Wires rise through the hollow input shaft of a robot's base reducer. The shaft spins at about 4,600 rpm, and the wires must never touch it. Design the liner between them, which must not spin with the shaft.

Measure from the rear face of the reducer's case:
- The case has a 32.1 mm bore through a 3 mm wall.
- The shaft starts at 3.5 mm and ends at 73 mm. Its bore is 26 mm.
- A fixed plate with a 40 mm hole lies from 74 to 78 mm. The wires must be guided past it.
- On the other side, the shoulder casting has a recess 47 mm across, whose floor lies 1.6 mm from the case's face. A 42 mm hole leads on from it.

The wires twist ±170° in the liner, greased. Plugs of 16 × 5 mm must pass when the harness is threaded. The liner has to stay in place for the arm's life. We need 1,500 a year.

The liner must slide well against greased wires and stay clear of the shaft, so I turn it from acetal rod.

The tube is 24 mm outside, which leaves 1 mm all round inside the 26 mm shaft. Its bore is 20 mm. A 16 × 5 mm plug measures 16.8 mm across its corners, so it passes, and the wall is still 2 mm.

A collar of 32.16 mm is pressed into the case's 32.1 mm bore. It is 3 mm long and so ends 0.5 mm before the spinning shaft. A press fit in plastic can relax, so it isn't trusted alone: a lip 46 mm across and 1.5 mm thick lies in the casting's recess with 0.1 mm of play, and can't come out.

The tube reaches 86 mm from the case, 8 mm past the plate. Its upper mouth opens from 20 to 23 mm and the lower end has a 0.5 mm chamfer, so that no sharp edge meets the wires.

The model, in build123d:

```python
"""J1 guide tube."""

from dataclasses import dataclass
from build123d import *

LEAD_IN = 0.5
TUBE_PRESS = 0.06


@dataclass(frozen=True)
class Bolts:
    count: int
    d: float
    circle: float
    first: float = 0
    used: tuple = ()  # the places that hold a screw, if not all do


@dataclass(frozen=True)
class Reducer:
    """Strain-wave unit with a crossed-roller output bearing; the flange lies below z = 0, barrel and output above."""
    size: int
    ratio: int
    flange_d: float
    flange_t: float
    flange_bolts: Bolts
    barrel_d: float
    barrel_l: float
    output_d: float
    face: float
    output_bolts: Bolts
    dowel: tuple  # diameter, length, depth in the link
    shaft_d: float
    bore: float
    shaft: tuple  # from, to
    seat: tuple  # from the shaft's end: to the key, to both ends of the set screw's flat
    grams: tuple  # circular spline, flexspline, wave generator
    wide_race: float = 0  # of an output bearing that is larger than the output
    tail: tuple = (0, 0)  # diameter and length of the case behind the flange
    back_wall: float = 3

    @property
    def race_d(self):
        return self.wide_race or self.output_d

    @property
    def cup_d(self):
        """The size is the flexspline's diameter in tenths of an inch."""
        return round(2.54 * self.size, 1)

    @property
    def back(self):
        return -self.flange_t - self.tail[1]


RUNNING_GAP = 0.1
J2_UNIT = Reducer(25, 80, 107, 10, Bolts(8, 5, 95), 86, 38, 66, 42, Bolts(8, 6, 54, 22.5), (5, 12, 5), 32, 26, (-34, 37), (5, 1.5, 6.5), (950, 250, 350))
J1_UNIT = Reducer(32, 64, 134, 10, Bolts(8, 5, 118, 22.5), 100, 20, 66, 24, J2_UNIT.output_bolts, (5, 12, 5), 32, 26, (-15.5, 54), (2, 4, 9), (1220, 400, 600), 85, (100, 9))
TUBES = {"J1": (24, 20, 86, 46), "J4": (16.5, 13.5, 63, 26)}  # outside, bore, length, lip
TUBE_LIP_T = 1.5
TUBE_COLLAR_L = 3


def outline(points, corner=0):
    with BuildSketch(mode=Mode.PRIVATE) as sketch:
        turn = sum(a[0] * b[1] - a[1] * b[0] for a, b in zip(points, [*points[1:], points[0]]))
        Polygon(*(points if turn > 0 else points[::-1]), align=None)
        if corner:
            fillet(sketch.vertices(), corner)
    return sketch.sketch.face()


def machine(cuts):
    for cut in cuts:
        add(cut.solids(), mode=Mode.SUBTRACT)


def tube_profile(joint, unit):
    """z = 0 is the rear face of the reducer's case, and z points down in the robot: the lip, at negative z, is the upper end.

    The collar is pressed into the reducer, and the tube lines the fast hollow shaft.
    """
    (d, bore, length, lip), lip_t = TUBES[joint], TUBE_LIP_T
    collar = unit.shaft_d + RUNNING_GAP + TUBE_PRESS
    return [
        (bore + 2 * lip_t, -lip_t), (lip, -lip_t), (lip, 0), (collar, 0), (collar, TUBE_COLLAR_L - LEAD_IN), (collar - LEAD_IN, TUBE_COLLAR_L),
        (d, TUBE_COLLAR_L), (d, length), (bore + 2 * LEAD_IN, length), (bore, length - LEAD_IN), (bore, 0),
    ]


profile = tube_profile("J1", J1_UNIT)
cuts = ()

with BuildPart() as piece:
    with BuildSketch(Plane.XZ):
        add(outline([(d / 2, z) for d, z in profile]))
    revolve(axis=Axis.Z)
    machine(cuts)

result = piece.part
```
